- The seat on which a 300 × 0.775 mm wafer is gripped electrically, at 400 to 500 °C.
- Grip: at least 500 N. Two half-moon electrodes lie directly behind, Ø282 and 5 mm apart, at +400 and −400 V.
- Argon at 5 mbar arrives through a Ø1.5 port on the axis. It must spread behind the wafer and stay there.
- The wafer overhangs the seat by 1 to 4 mm all round.
- Bonded at the back to a flat ceramic body, Ø300, growing by about 5×10⁻⁶/K. Three notches in the body's rim reach in to radius 147.3 and must stay open.
- Vacuum and argon plasma outside.
- One per chuck, 200 a year.

Grip comes from charge at the seat's surface, so the plate is an aluminium nitride grade that conducts slightly when hot. Nearly all the 400 V then stands across the gap under the wafer. With an 8 µm gap the pull is 8.85×10⁻¹² × 400² / (2 × (8×10⁻⁶)²) = 11 kPa, or about 620 N over the electrodes.

The gap is set by 578 pads, Ø2.8, and a seal band 1.4 mm wide at the edge, all sputtered on last. Six radial and two ring grooves, 1 wide and 0.2 deep, spread the argon. They clip a dozen pads.

The plate is Ø294, so the wafer overhangs by 3 mm and the plate stays 0.3 mm inside the notches. It is fired and bonded as a thicker blank, then ground to 0.5, which leaves 0.3 under the grooves.

The part in FreeCAD (millimetres):

```python
"""Dielectric."""

import math

import FreeCAD as App
import Part
from FreeCAD import Vector

PORT_D = 1.5  # backside gas
FACE_D, PAD_D = 294, 2.8
FACE_T, FACE_EDGE, GROOVE_DEPTH = 0.5, 0.1, 0.2
PAD_H = 0.008
PAD_RINGS = [(136, 100), (126.2, 90), (116.4, 72), (106.6, 60), (96.8, 48), (80, 40), (70.2, 40), (60.4, 38)]  # radius, count
PAD_RINGS += [(50.6, 30), (40.8, 24), (31, 18), (21.2, 12), (11.4, 6)]
SPOKES, GROOVE_W, GROOVE_BLEND, INNER_GROOVE_R, OUTER_GROOVE_R = 6, 1, 0.8, 87, 145


def polar(radius, angle):
    a = math.radians(angle)
    return Vector(radius * math.cos(a), radius * math.sin(a), 0)


PADS_AT = [polar(radius, (k + 0.5) * 360 / count) for radius, count in PAD_RINGS for k in range(count)]

plate = Part.makeCylinder(FACE_D / 2, FACE_T)
plate = plate.makeChamfer(FACE_EDGE, [e for e in plate.Edges if e.BoundBox.ZMax < FACE_EDGE])

# gas gap round the pads, inside the seal band
pads = [Part.makeCylinder(PAD_D / 2, PAD_H, p) for p in PADS_AT]
gap = Part.makeCylinder(OUTER_GROOVE_R, PAD_H).cut(pads)
plate = plate.cut(gap)

channels = []
for radius in (OUTER_GROOVE_R, INNER_GROOVE_R):
    outer = Part.makeCylinder(radius + GROOVE_W / 2, GROOVE_DEPTH)
    inner = Part.makeCylinder(radius - GROOVE_W / 2, GROOVE_DEPTH)
    channels.append(outer.cut(inner))
spoke = Part.makeBox(OUTER_GROOVE_R, GROOVE_W, GROOVE_DEPTH, Vector(0, -GROOVE_W / 2, 0))
for k in range(SPOKES):
    channels.append(spoke.rotated(Vector(0, 0, 0), Vector(0, 0, 1), k * 360 / SPOKES))
grooves = channels[0].multiFuse(channels[1:]).removeSplitter()

# upright edges where the spokes meet each other and the rings
corners = [
    e
    for e in grooves.Edges
    if e.BoundBox.ZLength > GROOVE_DEPTH / 2 and math.hypot(e.CenterOfMass.x, e.CenterOfMass.y) < OUTER_GROOVE_R
]
grooves = grooves.makeFillet(GROOVE_BLEND, corners)
plate = plate.cut(grooves)

plate = plate.cut(Part.makeCylinder(PORT_D / 2, FACE_T))

result = plate.removeSplitter()
Part.show(result)
```
